- Covers the front of a toy robot's shoulder, carries the swinging arm and keeps it on. 400,000 a year, for left and right shoulders.
- Datum: the shoulder axis at the body's seam; distances run along the axis.
- Arm hub: a disc from 3.8 in front to 3.8 mm behind, bore 5.85 mm, swinging 45°.
- Rear shell: a socket from 4.05 to 6.8 mm behind, 5.6 mm round with flats 4.44 mm apart. The flats run outward and 22° up. A 2.6 mm hole leads on to a seat for a 2.3 x 10 tapping screw, 8.1 mm behind.
- Chest: a spherical hollow of radius 10.45 mm round the datum.
- A slider passes 4.3 to 6.3 mm in front. It comes within 5.2 mm of the axis on the inboard side, from 3.8 above to 12.8 mm below.
- Load: a 90 N pull on the arm, across the axis.

The cap has to be cover, pivot and retainer, so I make it one ABS moulding: a dome of 10.3 mm radius and 1.5 mm wall with a 5.7 mm post.

The post passes through the hub, and two flats 4.4 mm apart key its end in the rear shell. The screw pulls it home from behind, in a cored hole that stops 1.5 mm short of the dome's surface.

The post is a cantilever from the socket. A pull of 90 N acts 4.05 mm out on a flatted section of about 13.6 mm³, which gives 27 MPa. ABS bears about 42 for a short pull.

The dome is cut off 2 mm inboard of the axis, apart from a 7.1 mm boss round the post, so the slider passes with about 1.6 mm to spare. The flats hold that cut at its angle. The outline is symmetrical about the flats' direction, so one mould serves both shoulders.

The model, in CadQuery:

```python
"""Shoulder cap. The origin is the datum and Y runs to the rear. X runs along the flats, so on the robot it points outward and 22° up."""

import math
import cadquery as cq

LIMB_WALL = 1.5
DRAFT, BOSS_DRAFT = 1, 0.6
PILOT_D = 1.8
LEAD_IN = 0.4
SHOULDER_R = 10.3
HUB_HALF = 3.8
PIVOT_D = 5.7
PIVOT_FLATS = 4.4
PIVOT_END_Y = 6.8
SLOT_HALF = HUB_HALF + 0.25


def spread(length, draft):
    """How far a drafted side moves over a length."""
    return length * math.tan(math.radians(draft))


def peg(d, y0, y1, draft=BOSS_DRAFT):
    """A round of diameter d at y0 that narrows toward y1."""
    length = abs(y1 - y0)
    cone = cq.Solid.makeCone(
        d / 2,
        d / 2 - spread(length, draft),
        length,
        cq.Vector(0, y0, 0),
        cq.Vector(0, math.copysign(1, y1 - y0), 0),
    )
    return cq.Workplane(obj=cone)


def pin(d, y0, y1, draft=BOSS_DRAFT, lead=LEAD_IN):
    """A peg with a lead-in at its tip."""
    neck = y1 - lead
    return peg(d, y0, neck, draft).union(peg(d - 2 * spread(neck - y0, draft), neck, y1, 45))


def key_flats():
    """What the two flats leave of the end of a cap's post."""
    length = PIVOT_END_Y - HUB_HALF - 0.1
    narrowing = 2 * spread(length, BOSS_DRAFT)
    return (
        cq.Workplane("ZX", origin=(0, HUB_HALF + 0.1, 0))
        .rect(PIVOT_FLATS, 2 * PIVOT_D)
        .workplane(offset=length)
        .rect(PIVOT_FLATS - narrowing, 2 * PIVOT_D - narrowing)
        .loft(ruled=True)
    )


def pivot_cap(r, x0, x1, half_z):
    """The dome over a limb's hub. Its post is the limb's pivot, is keyed in the rear shell and takes the screw that retains the limb; x0, x1 and half_z bound the outline that stays clear of the slider."""
    boss = PIVOT_D + 1.4
    depth = r + 1 - SLOT_HALF
    widening = 2 * spread(depth, DRAFT)
    keep = (
        cq.Workplane("XZ", origin=((x0 + x1) / 2, -SLOT_HALF, 0))
        .rect(x1 - x0, 2 * half_z)
        .workplane(offset=depth)
        .rect(x1 - x0 + widening, 2 * half_z + widening)
        .loft(ruled=True)
        .union(peg(boss, -SLOT_HALF, -r - 1, -DRAFT))
    )
    hollow = (
        cq.Workplane("XY")
        .sphere(r - LIMB_WALL)
        .cut(peg(boss, -SLOT_HALF + 1, -r, -DRAFT - 0.5))
    )
    around_key = (
        cq.Workplane("ZX", origin=(0, HUB_HALF + 0.1, 0))
        .circle(boss / 2)
        .extrude(PIVOT_END_Y - HUB_HALF - 0.1)
        .cut(key_flats())
    )
    # The cored hole in which a screw forms its thread
    pilot = peg(PILOT_D + 0.1, PIVOT_END_Y, LIMB_WALL - r)
    return (
        cq.Workplane("XY")
        .sphere(r)
        .intersect(keep)
        .cut(hollow)
        .union(pin(PIVOT_D, -SLOT_HALF, PIVOT_END_Y))
        .cut(around_key)
        .cut(pilot)
    )


result = pivot_cap(SHOULDER_R, -2, 14, 14)
```
